- Pivot pin between a robot arm's forearm and the wrist that hangs on it.
- Datum: the arm's middle plane, near side positive.
- Wrist bracket: two arms with Ø10 holes, from 14 to 20 on each side.
- Between them: two bearings of 10 mm bore, centred at ±10, with spacers. Arms, spacers and inner rings must be squeezed into one solid stack.
- Near side: a rope disc lies against the arm at 20. It has a Ø10 reamed hole from 21.5 to 28.7, with a Ø13.4 recess in front, and stays on the pin for good.
- Far side: reached with a screwdriver; a 17 mm washer fits there.
- Bearing loads: 1,110 N near, 850 N far.
- 20 needed yearly, for indoor use.

One turned pin does three jobs: it carries the bearings, clamps the stack and holds the disc in line.

The Ø10 shank runs from a collar at 20 to -19, 1 mm short of the far arm's face. A screw and washer at that end therefore bear on the arm and pull the collar against the near one, squeezing everything between. A shank of full length would stop the washer first. The M6 thread is 12 mm deep.

The collar is Ø13 × 1.5 and hides in the disc's recess. Beyond it, 6.5 mm of Ø10.04 is pressed 0.04 mm tight into the disc, so disc and pin go in as one piece.

Taking the near bearing's load as a cantilever from the middle of the arm gives 1,110 × 7/98 = 79 MPa. Stainless 303 is ample for that, and stays clean without plating.

The model, in CadQuery:

```python
"""Axle."""

import cadquery as cq

B6900 = (10, 22, 6)
AXLE_END = 20
AXLE_SEAT = 8
AXLE_COLLAR = (13, 1.5)
AXLE_SHORT = 1
PITCH = {2: 0.4, 3: 0.5, 4: 0.7, 5: 0.8, 6: 1}
AXLE_TAP = (6, 12)
COLLAR_END = AXLE_END + AXLE_COLLAR[1]

d, collar, start, end = B6900[0], AXLE_COLLAR[0], AXLE_SHORT - AXLE_END, AXLE_END + AXLE_SEAT
tap, depth = AXLE_TAP

result = (
    cq.Workplane("XY", origin=(0, 0, start))
    .circle(d / 2)
    .extrude(AXLE_END - start)
    .faces("<Z")
    .edges()
    .chamfer(0.5)
    .faces(">Z")
    .workplane()
    .circle(collar / 2)
    .extrude(AXLE_COLLAR[1])
    .faces(">Z")
    .workplane()
    .circle((d + 0.04) / 2)
    .extrude(end - COLLAR_END)
    .faces(">Z")
    .edges()
    .chamfer(0.5)
    .faces("<Z")
    .workplane()
    .hole(tap, depth)
    .faces("<Z")
    .workplane()
    .hole(tap - PITCH[tap], depth + 3 * PITCH[tap])
)
```
